An encoder must stay below 85 °C, but the motor housing that carries it reaches 96 °C. This part stands between them, centres the encoder on the motor and closes the housing. Datum: the housing's rear face, rearward; positions are (across, up).

Housing: a boss 53.96 mm across stands up 8.3 mm; an O-ring, 87 × 1.5, lies on the face. Encoder: a 53.96 mm pilot, 2 deep, with its seat at 24. Three M3 screws pass from the encoder to the housing at radius 31.5, at 90, 210 and 330°. The two must be coaxial within 0.04 mm.

A metal cover closes over the encoder, with M4 screws at (43.5, −28.5) and its quarter turns. Its 1 mm gasket must end up 0.8 mm thick. The cover's outline fits a 100 mm square, plus a box 41 mm wide that reaches 64 up; the housing ends at 51 up. Inside, the cover is 77 mm across, and its box is 36 mm wide up to 54.5 and 23.6 mm wide from there to 59. Coolant splashes outside. 10,000 a year.

Heat and accuracy pull the same way here: a stiff plastic that conducts badly. PPS with 40 % glass does both, and is moulded in one piece with the encoder's mount.

The mount is a ring 24 mm high with a 2.5 mm wall. The housing's boss fills its first 8.3 mm and the encoder's pilot its last 2 mm, which leaves 13.7 mm of wall between metal and metal. Across 11 K that passes only 0.4 × 444e-6 / 0.0137 × 11 = 0.14 W, less than the three screws do. It is moulded 0.5 mm small in radius, then bored to 54 mm in one pass. That one bore fits over the housing's boss and round the encoder's pilot, so moulding shrinkage cannot set them apart. Each fit has 0.04 mm of play, so the two axes can lie 0.02 + 0.02 = 0.04 mm apart, which is all that is allowed: bore to between 53.98 and 54.00 mm, never over. That leaves nothing for a small boss or pilot: with both 0.02 mm under size the axes could lie 0.06 mm apart, so each must be turned to between 53.96 and 53.98 mm, never under.

The plate is 4.5 mm thick at the rim and 3 mm inside. A raised ring, 0.8 mm high at radius 43 to 46.5, stops the cover and so sets the gasket's squeeze. Above the housing's edge the plate has nothing to rest on, so ribs 2.5 mm thick, which stand 9 mm above the 3 mm web, tie that part back to the mount.

CAD program (build123d, mm):

```python
"""Insulating plate."""

import math
from build123d import *

DRAFT = 1
SHALLOW_DRAFT = 3
LEAD_IN = 0.5  # chamfer of seats and spigots
CLEARANCE = {2: 2.2, 3: 3.4, 4: 4.5, 5: 5.3}
SIZE = 100
HALF = SIZE / 2
CORD, GROOVE_W, GROOVE_DEPTH = 1.5, 2, 1.2  # O-rings, squeezed 20 %
HOUSING_CORNER = 34
BOSS_D = 54
COVER_SCREW_AT = (43.5, -28.5)
SHIELD_T, REAR_R = 4.5, 52
SHIELD_WEB, FACE_RING_D, MOUNT_H, MOUNT_WALL, MOUNT_STOCK, MOUNT_EDGE = 3, 87, 24, 2.5, 0.5, 0.3
STAY_T, STAY_H, STAY_AT, STAY_TOP, STAY_TOE = 2.5, 12, (16.2, 8), 53.5, 58  # ribs that back the gasket under the box, and pilot the cover
MOUNT_R, MOUNT_ANGLES, MOUNT_BOSS_D = 31.5, (90, 210, 330), 8
GASKET_SET = 0.8
COVER_LAND, LAND_ROOT_R = (43, 46.5), 0.7  # the raised ring on which the cover seats: it sets the gasket's squeeze, and holds the plate on its O-ring
COVER_R = 41
COVER_WALL = 2.5
ENCODER_BOX_W = 41
ENCODER_BOX_TOP = 64
QUARTERS = (0, 90, 180, 270)
UP = (Align.CENTER, Align.CENTER, Align.MIN)
DOWN = (Align.CENTER, Align.CENTER, Align.MAX)


def lean(height, angle):
    return height * math.tan(math.radians(angle))


def polar(radius, angles):
    return [(radius * math.cos(math.radians(a)), radius * math.sin(math.radians(a))) for a in angles]


def pinwheel(x, y):
    return [(x, y), (-y, x), (-x, -y), (y, -x)]


COVER_SCREWS = pinwheel(*COVER_SCREW_AT)
MOUNT_SCREWS = polar(MOUNT_R, MOUNT_ANGLES)


def section(points):
    """Half a section through z, as (radius, z); a third number rounds that corner."""
    with BuildSketch(Plane.XZ) as half:
        Polygon(*[point[:2] for point in points], align=None)
        for r, z, radius in [point for point in points if len(point) == 3]:
            fillet(half.vertices().sort_by_distance((r, z))[0], radius)
    return half.sketch


def patches(spans, z, radius, turns=(0,)):
    """Rounded rectangles (x0, x1, y0, y1) at height z, repeated at these angles."""
    faces = []
    for x0, x1, y0, y1 in spans:
        with BuildSketch(Plane.XY.offset(z)) as patch:
            with Locations(((x0 + x1) / 2, (y0 + y1) / 2)):
                RectangleRounded(abs(x1 - x0), abs(y1 - y0), radius)
        faces += [patch.sketch.face().rotate(Axis.Z, turn) for turn in turns]
    return faces


def face_groove(ring, z, way):
    """The section of a cast or moulded groove for an O-ring of this bore."""
    r, floor = (ring + CORD) / 2, z + way * GROOVE_DEPTH
    return section([(r - GROOVE_W / 2 - 0.05, z), (r + GROOVE_W / 2 + 0.05, z), (r + GROOVE_W / 2, floor), (r - GROOVE_W / 2, floor)])


def rear_outline(z, top):
    """What insulating plate, gasket and cover share: a round with flats, four ears and the foot of the box."""
    with BuildSketch(Plane.XY.offset(z)) as outline:
        Circle(REAR_R)
        Rectangle(SIZE, SIZE, mode=Mode.INTERSECT)
        add(patches([(HALF / 2, HALF, -HOUSING_CORNER, 0)], 0, 2, QUARTERS) + patches([(-ENCODER_BOX_W / 2, ENCODER_BOX_W / 2, 0, top)], 0, 2))
    return outline.sketch


def plate_blank():
    """The moulding."""
    bore, half, (side, toe), slope = BOSS_D / 2, STAY_T / 2, STAY_AT, lean(GASKET_SET, SHALLOW_DRAFT)
    stays = [(x - half, x + half, bore - 6, STAY_TOP) for x in (-side, side)] + [(-side, side, STAY_TOP - STAY_T, STAY_TOP)] + [(x - half, x + half, STAY_TOP - STAY_T, STAY_TOE) for x in (-toe, toe)]
    with BuildPart() as plate:
        extrude(rear_outline(0, ENCODER_BOX_TOP), amount=SHIELD_T, taper=DRAFT)
        with Locations((0, 0, SHIELD_WEB)):
            Cone(COVER_R - COVER_WALL - 0.3, COVER_R - COVER_WALL, SHIELD_T - SHIELD_WEB, align=UP, mode=Mode.SUBTRACT)
        Cone(bore + MOUNT_WALL + lean(MOUNT_H, DRAFT), bore + MOUNT_WALL, MOUNT_H, align=UP)
        with Locations(*MOUNT_SCREWS):
            Cone(MOUNT_BOSS_D / 2, MOUNT_BOSS_D / 2 - lean(MOUNT_H, DRAFT), MOUNT_H, align=UP)
        fillet(plate.edges().filter_by_position(Axis.Z, SHIELD_WEB - 0.01, SHIELD_WEB + 0.01), 0.8)
        revolve(section([(COVER_LAND[0], SHIELD_T), (COVER_LAND[1], SHIELD_T), (COVER_LAND[1] - slope, SHIELD_T + GASKET_SET), (COVER_LAND[0] + slope, SHIELD_T + GASKET_SET)]))
        fillet(plate.edges(Select.LAST).group_by(Axis.Z)[0], LAND_ROOT_R)
        extrude(patches(stays, SHIELD_WEB, 0.6), amount=STAY_H - SHIELD_WEB, taper=DRAFT)
        with Locations(*MOUNT_SCREWS):
            Cone(CLEARANCE[3] / 2, CLEARANCE[3] / 2 + lean(MOUNT_H, 0.6), MOUNT_H, align=UP, mode=Mode.SUBTRACT)
        Cone(bore - MOUNT_STOCK, bore - MOUNT_STOCK + lean(MOUNT_H, 0.6), MOUNT_H, align=UP, mode=Mode.SUBTRACT)
        with Locations((0, 0, MOUNT_H)):
            Cone(bore + MOUNT_EDGE - 1, bore + MOUNT_EDGE, 1, align=DOWN, mode=Mode.SUBTRACT)
        with Locations(*COVER_SCREWS):
            Cone(CLEARANCE[4] / 2, CLEARANCE[4] / 2 + lean(SHIELD_T, DRAFT), SHIELD_T, align=UP, mode=Mode.SUBTRACT)
        revolve(face_groove(FACE_RING_D, 0, 1), mode=Mode.SUBTRACT)
    return plate.part


MOUNT_BORE = [(BOSS_D / 2 + LEAD_IN, 0), (BOSS_D / 2, LEAD_IN), (BOSS_D / 2, MOUNT_H - MOUNT_EDGE)]

with BuildPart() as plate:
    add(plate_blank())
    revolve(section([(0, 0), *MOUNT_BORE, (0, MOUNT_BORE[-1][1])]), mode=Mode.SUBTRACT)

result = plate.part
```
